- Body of a motorised robot arm joint; three per robot, 150 a year.
- Datum: joint axis z, output face z = 0, x toward the side connection, mm.
- Strain wave gear: 110 outside, back face at z 42, twelve M4 on a 102 circle.
- Motor stator: 85 outside, z 50.5 to 73.5, bonded.
- Seal plate between gear and motor: 89 across, z 42.2 to 44.5, bonded.
- Slide ring over the turning seam: bore 114, sits on the body at z 6.5 to 8.5.
- Rear bearing 25 x 37 x 7 from z 80.5; it holds 120 N toward the output. Gear, stator and rear bearing share one axis.
- The motor's three leads start at radius 37.5 behind the stator and go on past the bearing.
- Drive board, 105 across, at z 97.5: four M3 at radius 51. A 3 mm brake pin is guided at radius 36, 215 degrees.
- Encoder read head on the board: two M2.5 through it into the body, at x -40, y 9 and -9.
- Side connection: axis at z 67, face 69 out. Pilot 110.9 x 5.5, ten M4 on a 100 circle. A radial M3 screw, 3 behind the face on the cap's side, clocks it.
- A removable cap closes the far end on a foam gasket. The rim is tilted 12 degrees: z 129 on the side connection's side, 103.5 opposite.
- Worst torque 280 N m. Dust and splashes.

Gear, stator and bearing must run true to each other inside a hollow tee. A round space 11 mm wide runs beside the motor's sleeve for the wires, deep and narrow for a cutter. So the body is investment-cast in A356, and the three seats are then bored in line in one set-up.

The barrel is 120 outside, which leaves 5 mm round the gear. Behind it the wall is 3.5, with small ribs inside. In a closed barrel the torque would give 280 N m / (2 x 3.14 x 58 x 58 x 3.5 mm3), about 4 MPa. Round the side opening it is more, which a first piece must prove.

The bearing sits between a lip and a snap ring in a 38 groove; the ring takes the 120 N. A window 10 wide in the bearing wall lets the motor leads through. Four posts with webs carry the board. The pin's guide is reamed in one set-up with a peg hole that places the board's solenoid.

The side port is cored open between the ribs that hold its ten M4 threads.

The part in CadQuery (millimetres):

```python
"""Large housing."""

from math import cos, radians, sin, tan
import cadquery as cq

BRAKE_AT = 215
BRAKE_GUIDE, GUIDE_LEAD_IN, SOLENOID_PEG_D, SOLENOID_PEG_L, SOLENOID_PEG = 3.2, 0.3, 2, 4.5, (6, 5)  # the peg runs on into the housing
SNAP_GROOVE_D = 38
SNAP_GROOVE_W = 1.3
SNAP_LAND = 2
SNAP_BOSS_R = 21.1
SPIGOT = 5.5
NECK_Z = 6.5
SEAM_Z = 8.5
GEAR_Z = 8
PORT_RELIEF = 0.2  # a connection seats only on the floor of its pilot recess, under its screws, and the mouth stands back
PORT_THREAD = 7.1
PORT_DRILL = 17
ALIGN_Z = -3
ALIGN_HOLE = 3.1
ALIGN_SEAT = 6.5
ALIGN_SINK = 0.4
SEAL_PLATE_T = 1
CAST_STOCK = 1  # on the housings' machined faces
SLIP = 0.02
BOND = 0.03
HEAD_SCREW_X = 11
HEAD_SCREW_Y = 9

# z runs from the seam to the cap and the side port points along +x
r, wall, neck_r, centre, port, port_r, pilot_r = 60, 3.5, 57, 67, 69, 58, 55.5
bolt_r, bolts, m, rim_z, slant, top = 50, 10, 4, 129, 12, 143
gear_r, gear_l, ring_bolt_r, gear_bolts = 55, 34, 51, 12
stator_r, stack, winding, stator_rim, lead_r, lead_slot, relief = 42.5, 23, 5.5, 2.2, 37.5, 10, 1.5
bearing_r, bearing_w = 18.5, 7
star_r, disc_r, post_r, posts = 34, 29, 51, 4
ribs = (90, 105, 120, 150, 165, 195, 210, 240, 255, 270)
PITCH = {2.5: 0.45, 3: 0.5, 4: 0.7, 5: 0.8, 6: 1, 8: 1.25, 10: 1.5}
TAP_DRILL = {2.5: 2.05, 3: 2.5, 4: 3.3, 5: 4.2, 6: 5, 8: 6.8, 10: 8.5}

bearing_seat = bearing_r + 0.01  # G6
shoulder = GEAR_Z + gear_l
floor = shoulder + 3 * m + 1
seal_z = shoulder + relief
stack_z = seal_z + SEAL_PLATE_T + 0.5 + winding
stack_top = stack_z + stack
wall_z = stack_top + winding + 1.5
wall_top = wall_z + bearing_w
turns_r, lip_r = stator_r - stator_rim + 0.8, bearing_r - 1.5
board_z = wall_top + 10
pin_r, seal_plate_r = star_r + 2, stator_r + 2
boss_z = wall_z - (SNAP_GROOVE_W + SNAP_LAND)
inner = r - wall
slope = radians(slant)
rim_plane = cq.Plane((0, 0, rim_z - r * tan(slope)), (cos(slope), 0, sin(slope)), (-sin(slope), 0, cos(slope)))


def polar(radius, angle):
    return cq.Location((0, 0, 0), (0, 0, 1), angle) * cq.Location((radius, 0, 0))


head_posts = [(-disc_r - HEAD_SCREW_X, y) for y in (-HEAD_SCREW_Y, HEAD_SCREW_Y)]
solenoid = polar(pin_r, BRAKE_AT)
peg = solenoid * cq.Location((*SOLENOID_PEG, 0))


def level(z):
    return cq.Workplane("XY", origin=(0, 0, z))


def port_level(z):
    """A workplane across the side port; the flange's shoulder is z = 0."""
    return cq.Workplane(cq.Plane((port + z, 0, centre), (0, 0, 1), (1, 0, 0)))


def tapped(points, size, depth):
    """A blind thread down from each point, drilled two pitches deeper."""
    thread = points.circle(size / 2).extrude(-depth)
    drill = points.circle(TAP_DRILL[size] / 2).extrude(-depth - 2 * PITCH[size])
    return thread.union(drill)


def lead_in(points, d, size):
    """A chamfer at the mouth of a hole that runs down from each point."""
    cone = cq.Solid.makeCone(d / 2, d / 2 + size, size, cq.Vector(0, 0, -size), cq.Vector(0, 0, 1))
    return points.eachpoint(lambda loc: cone.moved(loc), True)


def housing_skin():
    return (
        level(-10).circle(r).extrude(rim_z + 25)
        .union(port_level(-port).circle(port_r).extrude(port))
        .edges("%BSPLINE").fillet(3)
        .cut(cq.Workplane(rim_plane).rect(4 * r, 4 * r).extrude(2 * r))
        .cut(level(NECK_Z).rect(4 * r, 4 * r).extrude(-r))
    )


def cap_room():
    """What is cored from the cap's end: the board's room, the cable way round the motor sleeve, and the window through which the stator's leads go ahead of it."""
    sleeve_r = stator_r + 3
    room = (
        cq.Workplane("XZ")
        .moveTo(0, wall_top + 1.5)
        .lineTo(bearing_r + 2.5, wall_top + 1.5)
        .lineTo(bearing_r + 4, wall_top)
        .lineTo(sleeve_r - 1.5, wall_top)
        .tangentArcPoint((sleeve_r, wall_top - 1.5), relative=False)
        .lineTo(sleeve_r, floor + 1.5)
        .tangentArcPoint((sleeve_r + 1.5, floor), relative=False)
        .lineTo(inner, floor)
        .lineTo(inner, top + 30)
        .lineTo(0, top + 30)
        .close()
        .revolve(360, (0, 0), (0, 1))
    )
    window = (
        level(wall_z - CAST_STOCK)
        .moveTo(lead_r + lead_slot / 2, 0)
        .rect(1.7 * lead_slot, lead_slot)
        .extrude(bearing_w + 2 * CAST_STOCK)
        .edges("|Z").fillet(2)
    )
    board_posts = level(floor).polarArray(post_r, 45, 360, posts).circle(3.3).extrude(board_z - floor)
    web_start = stator_r + 1
    webs = (  # to the motor sleeve
        level(floor)
        .polarArray((web_start + post_r) / 2, 45, 360, posts)
        .rect(post_r - web_start, 6.6)
        .extrude(wall_top - floor)
    )
    rib_top = rim_z - 2 * r * tan(slope) - 1
    rib_blocks = (
        level(floor)
        .pushPoints([polar((inner - 3 + r) / 2, a) for a in ribs])
        .rect(r - inner + 3, 2)
        .extrude(rib_top - floor)
    )
    return (
        room.union(window)
        .cut(board_posts)
        .cut(webs)
        .cut(level(floor).pushPoints(head_posts).circle(5.5 / 2).extrude(board_z - floor))
        .cut(level(floor).pushPoints([peg]).circle(5 / 2).extrude(board_z - floor))
        .cut(rib_blocks)
    )


def port_room():
    """The cored opening of a port, between the ribs that take its screws."""
    length = port + 40
    screw_ribs = (
        port_level(-port)
        .polarArray(bolt_r + 5, 180 / bolts, 360, bolts)
        .slot2D(10 + 2 * m + 0.5, 2 * m + 0.5)
        .extrude(length)
    )
    return (
        port_level(-port).circle(pilot_r - 1).extrude(length)
        .cut(screw_ribs)
        .cut(level(0).circle(r - 0.3).extrude(floor))
        .cut(level(0).circle(inner).extrude(top))
    )


def motor_room():
    """Seats of the gear unit, the stator and the rear bearing, in line."""
    return (
        cq.Workplane("XZ")
        .polyline([
            (0, -30),
            (gear_r + SLIP, -30), (gear_r + SLIP, shoulder),
            (stator_r + BOND, shoulder), (stator_r + BOND, stack_top),
            (turns_r, stack_top), (turns_r, wall_z),
            (SNAP_BOSS_R, wall_z), (SNAP_BOSS_R, boss_z),  # the boss that takes the snap ring's groove
            (bearing_seat, boss_z), (bearing_seat, wall_top),
            (lip_r, wall_top), (lip_r, wall_top + 1.5),
            (0, wall_top + 1.5),
        ])
        .close()
        .revolve(360, (0, 0), (0, 1))
    )


part = housing_skin().cut(cap_room()).cut(port_room()).cut(motor_room())

part = part.cut(level(0).circle(r + 6).circle(neck_r).extrude(SEAM_Z))  # seat of the slide ring
part = part.cut(lead_in(level(NECK_Z).workplane(invert=True), 2 * (gear_r + SLIP), 0.4))
part = part.cut(tapped(level(shoulder).workplane(invert=True).polarArray(ring_bolt_r, 0, 360, gear_bolts), m, 2 * m))
part = part.cut(tapped(level(board_z).polarArray(post_r, 45, 360, posts), 3, 7))
part = part.cut(tapped(level(board_z).pushPoints(head_posts), 2.5, 7.5))

# guides the tip of the brake pin, and is reamed in one set-up with the hole for the solenoid's peg
part = part.cut(level(wall_top).pushPoints([solenoid]).circle(BRAKE_GUIDE / 2).extrude(-bearing_w - 1))
part = part.cut(lead_in(level(wall_top).pushPoints([solenoid]), BRAKE_GUIDE, GUIDE_LEAD_IN))
part = part.cut(level(board_z).pushPoints([peg]).circle(SOLENOID_PEG_D / 2).extrude(-SOLENOID_PEG_L))
part = part.cut(lead_in(level(board_z).pushPoints([peg]), SOLENOID_PEG_D, GUIDE_LEAD_IN))

part = part.cut(level(wall_z).circle(SNAP_GROOVE_D / 2).extrude(-SNAP_GROOVE_W))
part = part.cut(level(shoulder).circle(seal_plate_r + BOND).extrude(seal_z + SEAL_PLATE_T - shoulder))

# Relieved mouth, pilot recess, threads and alignment hole of the connection
part = part.cut(port_level(0).circle(port_r + 1).extrude(-PORT_RELIEF))
part = part.cut(port_level(0).circle(pilot_r).extrude(-SPIGOT))
part = part.cut(lead_in(port_level(-PORT_RELIEF), 2 * pilot_r, 0.4))
part = part.cut(tapped(port_level(-SPIGOT).polarArray(bolt_r, 180 / bolts, 360, bolts), m, PORT_THREAD))
align_seat = (port + ALIGN_Z, 0, centre + port_r - ALIGN_SINK)
part = part.cut(cq.Workplane("XY", origin=align_seat).circle(ALIGN_SEAT / 2).extrude(2))
part = part.cut(cq.Workplane("XY", origin=align_seat).circle(ALIGN_HOLE / 2).extrude(-4))
part = part.cut(
    port_level(-SPIGOT)
    .pushPoints([polar(bolt_r, a) for a in (-180 / bolts, 180 / bolts)])
    .circle(TAP_DRILL[m] / 2)
    .extrude(SPIGOT - PORT_DRILL)
)

result = part
```
